Turns a brake's friction disc with the shaft of a servo motor and lets the disc slide along the axis. Distances run rearward from a shoulder on the shaft.
- Shaft: seat 26.03 mm across, with a 6 x 6 x 14 mm key sunk 3.5 mm; a circlip 16 mm from the shoulder.
- Friction disc: phenolic, between 0.5 and 5.5 mm; its hole is made to suit this hub. It transmits up to 15 N m before it slips.
- The rear bearing, 47 mm outside, is on the shaft from 19 mm on before the brake is fitted. The assembled brake, with the disc in it, comes over that bearing from the rear and must find the hub blind. Its springs already clamp the disc, which a mandrel has centred; the shaft can be turned by its free end.
- The brake's steel plates have 56 mm bores and don't turn.
- Yearly number: 10,000.

The disc's hole has to pass a 47 mm bearing and the hub has to pass inside 56 mm plates. That leaves a narrow band for the drive: a spline with a 49 mm root and 54 mm tips, about 1 mm clear of the plates.

Eighteen teeth share the load. At 15 N m the flanks carry 583 N at a radius of 25.7 mm, which is about 3 MPa on the phenolic. The teeth taper from 5 to 3.2 mm. Teeth and keyway would be slow to cut but come straight from a sintering press, and only the bore and the cone are turned.

The rear ends of the teeth are coned by 2.2 mm, which leads them into the clamped disc. The cone can't line them up with the hole's teeth: the shaft is turned by its free end until the spline drops in. Full tooth height still reaches 6.8 mm, past the disc. Behind the spline a 38 mm barrel runs on to the circlip, covers the whole key and keeps 3 mm of wall over it.

CAD program (build123d, mm):

```python
"""Brake hub. Its spline is wider than the rear bearing, so that the finished brake passes over that; its coned end finds the disc."""

import math
from build123d import *

LEAD_IN = 0.5
HUB_SEAT_D = 26
HUB_KEY = (6, 6, 14, 3.5)
KEY_ROOM = 0.3
SPLINES = 18
SPLINE_ROOT_D = 49
SPLINE_TIP_D = 54
SPLINE_W = (5, 3.2)
SPLINE_L = 9
SPLINE_LEAD_IN = 2.2
HUB_D = 38
HUB_L = 16
ON_BASE = (Align.CENTER, Align.CENTER, Align.MIN)


def polar(d, turn):
    """The point on a circle of diameter d."""
    return d / 2 * math.cos(math.radians(turn)), d / 2 * math.sin(math.radians(turn))


def ring_of(d, count, turn=0):
    return [polar(d, turn + 360 * k / count) for k in range(count)]


def outline(points, plane=Plane.XY):
    """A closed sketch through points; a third number rounds that corner."""
    with BuildSketch() as flat:
        with BuildLine():
            Polyline(*[p[:2] for p in points], close=True)
        make_face()
        for x, y, radius in (p for p in points if len(p) == 3):
            fillet(flat.vertices().sort_by_distance((x, y, 0))[0], radius)
    return plane * flat.sketch


def section(points):
    """Half a section as (radius, z), to be revolved about z."""
    return outline(points, Plane.XZ)


def spline_points(play=0):
    """The brake hub's teeth; with play, the hole in the friction disc."""
    tooth = [(SPLINE_ROOT_D / 2 + play, -SPLINE_W[0] / 2 - play), (SPLINE_TIP_D / 2 + play, -SPLINE_W[1] / 2 - play)]
    tooth += [(x, -y) for x, y in reversed(tooth)]
    return [(c * x - s * y, s * x + c * y) for c, s in ring_of(2, SPLINES) for x, y in tooth]


def hub_keyway(bore, key):
    """A DIN 6885 keyway towards +x in a hub."""
    wide, high, _, deep = key
    reach = bore / 2 - deep + high + KEY_ROOM
    return outline([(0, -wide / 2), (reach, -wide / 2), (reach, wide / 2), (0, wide / 2)])


with BuildPart() as hub:
    extrude(outline(spline_points()), amount=SPLINE_L, dir=(0, 0, 1))
    bore, tip = HUB_SEAT_D / 2, SPLINE_TIP_D / 2
    revolve(section([(tip - SPLINE_LEAD_IN, SPLINE_L), (tip + 1, SPLINE_L), (tip + 1, SPLINE_L - SPLINE_LEAD_IN - 1)]), Axis.Z, mode=Mode.SUBTRACT)
    Cylinder(HUB_D / 2, HUB_L, align=ON_BASE)
    revolve(section([(0, 0), (bore + LEAD_IN, 0), (bore, LEAD_IN), (bore, HUB_L), (0, HUB_L)]), Axis.Z, mode=Mode.SUBTRACT)
    extrude(hub_keyway(HUB_SEAT_D, HUB_KEY), amount=HUB_L, dir=(0, 0, 1), mode=Mode.SUBTRACT)

result = hub.part
```
